Please design the round body at the top of a slewing lift arm, where arm, hoist and slewing bearing meet. Heights are from the arm's top face, on the slewing axis.

- Bearing housing: flange 188.6 mm across, 12 thick, underside at −72, put in from above. 2.8 kN of weight and 4.0 kN sideways pass through it.
- In front: the arm, a steel box 80 wide, from 0 to −160. Behind: the hoist's bracket, a box 80 wide, from +15 to −105. Both are shaped to fit the body.
- Below: the fixed column's cap, top at −240.
- Inside: a slip ring reaching +26. Its cable leaves through an M16 gland at −10, 110° round from the arm.
- On top: a lid with four M4 screws on a 196 mm circle, at 45° to the arm. The rope's underside passes at +67.5.
- Cheek plates on the arm begin 135 mm from the axis.

Indoors; 200 a year.

Everything here is joined to steel boxes, so the body is weldable S235, sawn from 203 × 8 tube. It is 267 mm long, from −228 to +39: it turns 12 mm above the fixed cap, and ends 13 mm above the slip ring.

The raw bore of 187 would not take the flange. It is bored to 189 for the upper 111 mm, which leaves a 1 mm shoulder at −72. On a tube of exact size that shoulder sets the housing's height for welding; the weld then carries the load. After boring, the rim is 7 mm thick, just enough for M4 threads in its middle with 1.5 mm on each side. Lid threads and gland thread are cut after welding, when heat can no longer distort them.

Tube is sold to ±1 % of its diameter, and neither figure survives that. At 205 mm outside the raw bore is already 189 and no shoulder is left; at 201 mm only 0.5 mm stands outside the threads. Before the body is made, the welding fixture needs a stop that holds the flange's underside 156 mm above the body's lower end, and tube under 202 mm outside must be refused, which keeps at least 1 mm there.

CAD program (OpenSCAD, mm):

```openscad
// Head shell. z = 0 is its lower end, 228 below the arm's top face; the arm points along +x.

$fn = 96;

ARM_TOP = 2920;
PITCH = 0.7;  // M4
GLAND_M = 16;
COLUMN_TOP = 2665;
CAP_T = 15;
SPINDLE_Z = COLUMN_TOP + CAP_T;
HEAD_D = 203;
HEAD_WALL = 8;
HEAD_LOW = -228;
HEAD_H = 267;
CAP_LEVEL = SPINDLE_Z - ARM_TOP;
// the raw tube is bored down to a shoulder for the bearing housing
HEAD_BORE = 189;
DISC_T = 12;
// above the cap
TOP_DISC = 146;
TOP_DISC_H = 34;
OUTLET_ANGLE = 110;
OUTLET_Z = -10;

LID_SCREWS = (HEAD_D + HEAD_BORE) / 2;  // pitch circle
HEAD_STEP = CAP_LEVEL + TOP_DISC + TOP_DISC_H - DISC_T - HEAD_LOW;
CHAMFER = 0.5;
eps = 0.01;

// A hole that goes down from z = 0.
module hole(d, depth) {
    translate([0, 0, -depth])
        cylinder(d = d, h = depth + eps);
}

// A blind thread, drilled three pitches deeper.
module tapped(m, depth) {
    hole(m, depth);
    hole(m - PITCH, depth + 3 * PITCH);
}

module shell() {
    rotate_extrude($fn = 360)
        polygon([
            [HEAD_D / 2 - HEAD_WALL, 0],
            [HEAD_D / 2, 0],
            [HEAD_D / 2, HEAD_H],
            [HEAD_BORE / 2 + CHAMFER, HEAD_H],
            [HEAD_BORE / 2, HEAD_H - CHAMFER],
            [HEAD_BORE / 2, HEAD_STEP],
            [HEAD_D / 2 - HEAD_WALL, HEAD_STEP]
        ]);
}

difference() {
    shell();

    for (k = [0 : 3])
        rotate([0, 0, 45 + 90 * k])
            translate([LID_SCREWS / 2, 0, HEAD_H])
                tapped(4, 10);

    rotate([0, 0, OUTLET_ANGLE])
        translate([HEAD_D / 2, 0, OUTLET_Z - HEAD_LOW])
            rotate([0, 90, 0])
                hole(GLAND_M, 2 * HEAD_WALL);
}
```
